- Carries a small magnet that a finger flips over onto a lamp's lid to switch it on, and back to switch it off.
- Datum: the pivot axis, 56 mm from the jar's axis.
- Pivot: two fixed eyes of 2 mm wire, 4.6 mm bore, centred 8.5 mm either side of the middle. Their outer faces are 19 mm apart and can spring inwards. They are the ends of a sprung wire collar hooked round the jar's neck, whose pull spreads them with 3 N. They are bent shut over the bar once the arm is in place, all but a 1.2 mm gap below. The bar can't leave through it, but can sink towards it, to 2.8 mm below the pivot axis and 1.3 mm further from the jar.
- Landing: a 4 mm dot, 22.5 mm in from the pivot and 6.2 mm below it.
- The magnet's clip is a 13 mm sleeve, 2 mm bore and 2.6 mm outside, crimped on at the far end parallel to the pivot. It lands on the dot.
- A lid ring stands 0.7 mm above the dot, outside a 74 mm round window centred on the jar's axis. Don't touch it.
- The arm must stay wherever it is left.
- Outdoors. 200,000 a year.

A closed rectangle of wire gives a pivot bar, two legs and a crossbar in one piece. I use 2 mm stainless spring wire, type 301, bent shut on a CNC bender and tumbled to take off burrs.

Pivot to crossbar is 24 mm. With the 2.6 mm sleeve on the dot, the arm slopes down by asin(4.9/24) = 11.8°, so the sleeve lands 23.5 mm in, on the dot. With the bar centred in its eyes, straight legs would pass the lid ring with about 0.2 mm to spare. The bar's play can use that up. With the bar sunk to the gap of its eyes, the arm slopes by only asin(2.1/24) = 5°. The ring's edge then lies 2.2 mm out from the crossbar's axis and 0.6 mm below it, so straight legs would run into the ring by 1 - 0.6 cos 5° - 2.2 sin 5° = 0.2 mm. A longer arm doesn't cure this: even at 25 mm, the most that still lands on the dot, straight legs would touch.

So each leg has a knee 18 mm from the pivot, 1 mm above the straight line to the crossbar. The last 6 mm then slope 9.5° more, and the legs keep 0.6 cos 14.5° + 2.2 sin 14.5° - 1 = 0.1 mm at worst. The crossbar stays 24 mm from the pivot, so the sleeve lands where it would with straight legs. The magnet's clip must be crimped on in line with the last 6 mm, to clear the ring too. That lifts the magnet by about 0.6 mm, so it must be tried whether it still switches the lamp.

The legs' inner faces are 18.4 mm apart over eyes that measure 19 mm. That 0.3 mm a side, with the spring of the collar, gives the friction that holds the arm. It also ties the two eyes together.

The corners and knees have a 3 mm bend radius, which leaves 14.4 mm straight for the 13 mm sleeve. The wire's ends meet in the middle of the crossbar with a 2 mm gap, so the sleeve covers and joins them.

CAD program (CadQuery, mm):

```python
"""Flip arm."""

import cadquery as cq

WIRE = 2  # spring-hard stainless
EYE_Y = 8.5
ARM_L = 24
ARM_BEND = 3
KNEE_X, KNEE_Z = 18, -1  # each leg's knee clears the lid ring; -z is up when the arm lies on the lid
ARM_SEAM = 2  # the wire's ends meet inside the clip
ARM_GRIP = 0.3  # the eyes stand so far into the arm's legs; the collar's pull spreads them with 3 N more


def flip_arm_line():
    """A closed frame: its pivot bar runs through both eyes and the legs tie them together."""
    y = EYE_Y + WIRE - ARM_GRIP
    corners = [
        cq.Vector(*c)
        for c in (
            (ARM_L, -ARM_SEAM / 2, 0),
            (ARM_L, -y, 0),
            (KNEE_X, -y, KNEE_Z),
            (0, -y, 0),
            (0, y, 0),
            (KNEE_X, y, KNEE_Z),
            (ARM_L, y, 0),
            (ARM_L, ARM_SEAM / 2, 0),
        )
    ]
    edges, start = [], corners[0]
    for before, corner, after in zip(corners, corners[1:], corners[2:]):
        a, b = (corner - before).normalized(), (after - corner).normalized()
        cut = ARM_BEND * (b - a).Length / (b + a).Length  # from the corner to the ends of its bend
        edges.append(cq.Edge.makeLine(start, corner - a * cut))
        start = corner + b * cut
        edges.append(cq.Edge.makeTangentArc(corner - a * cut, a, start))
    edges.append(cq.Edge.makeLine(start, corners[-1]))
    return cq.Workplane("XY").newObject([cq.Wire.assembleEdges(edges)])


line = flip_arm_line()
d = WIRE

result = cq.Workplane("XZ", origin=(ARM_L, -ARM_SEAM / 2, 0)).circle(d / 2).sweep(line)
```
